- This upright stands at the left of a wafer robot's fixed frame. It ties the base to a top ring, holds the sheet cover and carries the two slot sensors that limit the lift.
- Datum: x outward from the turning axis, y to the rear, z up from the base.
- Base at z 0 (two M5 screws) and ring at z 452 (two M4): each pair at x 113, y ±12.
- Cover: its flat inner face lies at x 118 and is 45 mm wide. M2.5 screws at y ±5, z 22, 230 and 438.
- Sensors: beams at x 101, y 17, z 68.5 and 393.5, each 7 mm above the sensor's foot. Two M3 screws lie at y 5, 9.5 mm above and below each beam. The bodies reach y 19.5.
- Two 3 mm sensor cables run along the post.
- Earth: the robot's motors run on 200 V, and the post carries the protective earth from the base's screws to the cover's.
- If the lift overruns upward, the ring pulls with at most about 1 kN, an estimate.
- Clean room, 15 to 40 °C; 300 a year.

The post has to join base and ring, back the cover's flat and hold two sensors at exact heights. The cover's face at x 118 and the sensors' feet at x 108 leave 10 mm between them, so a plain flat bar fits. It is 6061-T6, sawn, faced to 452 mm, anodised and only then tapped, so that bare threads carry the earth from the base's screws to the cover's.

At 40 mm wide it lies within the cover's 45 mm flat and still backs the sensors, which reach 19.5 mm from its middle. The M5 threads in its lower end have 2.5 mm of metal on both sides.

A pull of 1 kN on the section left by a 4 mm cross hole, 360 mm², gives 2.8 MPa, so strength doesn't set the size.

The four M3 sensor threads and four M4 threads for cable clamps go right through. The clamp threads lie at 120, 190, 280 and 370 mm, 4.5 mm in front of the middle. The cover's M2.5 threads are blind, 6 mm deep.

The model, in build123d:

```python
"""Sensor post. The left cover post, with the threads for the limit sensors and their cables' clamps.

The origin is in the middle of the post's lower end, at x 113 in the brief; x points outward, but y to the front.
The listed places have y to the rear, and heights from the base's underside, 20 mm lower; the drilling turns them round.
"""

from build123d import *

UP = (0, 0, 1)
DOWN = (0, 0, -1)
LEFT = (-1, 0, 0)
STANDING = (Align.CENTER, Align.CENTER, Align.MIN)
SIDES = (-1, 1)


def both_sides(*points):
    return [(s * x, y) for s in SIDES for x, y in points]


PITCH = {2.5: 0.45, 3: 0.5, 4: 0.7, 5: 0.8, 6: 1}
LIFT = 300
BASE_T = 20
LOWER_FLAT = 120
LOWER_T = 2
LOWER_SCREW_Z = (42, 250, 458)
SEAM_SCREW = 5
FRAME_TOP = 472
FRAME_H = FRAME_TOP - BASE_T
POST_W, POST_T = 40, 10
POST_X = LOWER_FLAT - LOWER_T - POST_T / 2
POST_BOLT = 12
SENSOR_HOLES = both_sides((9.5, -12))
FLAG_W = 24
FLAG_Z = 101
BEAM_Y, TRIP, POST_FACE = 17, 0.5, POST_T / 2 - POST_X  # the lift's flag cuts a beam 0.5 mm past the end of its travel, and the servo then stops from full speed in 1.8 mm
BEAM_Z = {"lower limit": FLAG_Z - FLAG_W / 2 - TRIP, "upper limit": FLAG_Z + FLAG_W / 2 + LIFT + TRIP}
SENSOR_SCREWS = [(POST_FACE, BEAM_Y + y, z + x) for z in BEAM_Z.values() for x, y in SENSOR_HOLES]
POST_CLIPS = [(POST_FACE, -4.5, z) for z in (140, 210, 300, 390)]


def drill(d, depth, mouths, way=DOWN):
    with Locations(*[Plane(mouth, z_dir=way) for mouth in mouths]):
        Cylinder(d / 2, depth, align=STANDING, mode=Mode.SUBTRACT)


def tap(m, depth, mouths, way=DOWN):
    """A blind thread, with its core hole three pitches deeper."""
    drill(m, depth, mouths, way)
    drill(m - PITCH[m], depth + 3 * PITCH[m], mouths, way)


def make_cover_post():
    with BuildPart() as part:
        Box(POST_T, POST_W, FRAME_H, align=STANDING)
        tap(5, 12, [(0, s * POST_BOLT, 0) for s in SIDES], UP)
        tap(4, 10, [(0, s * POST_BOLT, FRAME_H) for s in SIDES])
        tap(2.5, 6, [(POST_T / 2, s * SEAM_SCREW, z - BASE_T) for s in SIDES for z in LOWER_SCREW_Z], LEFT)
    return part.part


with BuildPart() as part:
    add(make_cover_post())
    for m, screws in ((3, SENSOR_SCREWS), (4, POST_CLIPS)):
        drill(m, POST_T, [(POST_T / 2, -y, z - BASE_T) for _, y, z in screws], LEFT)

result = part.part
```
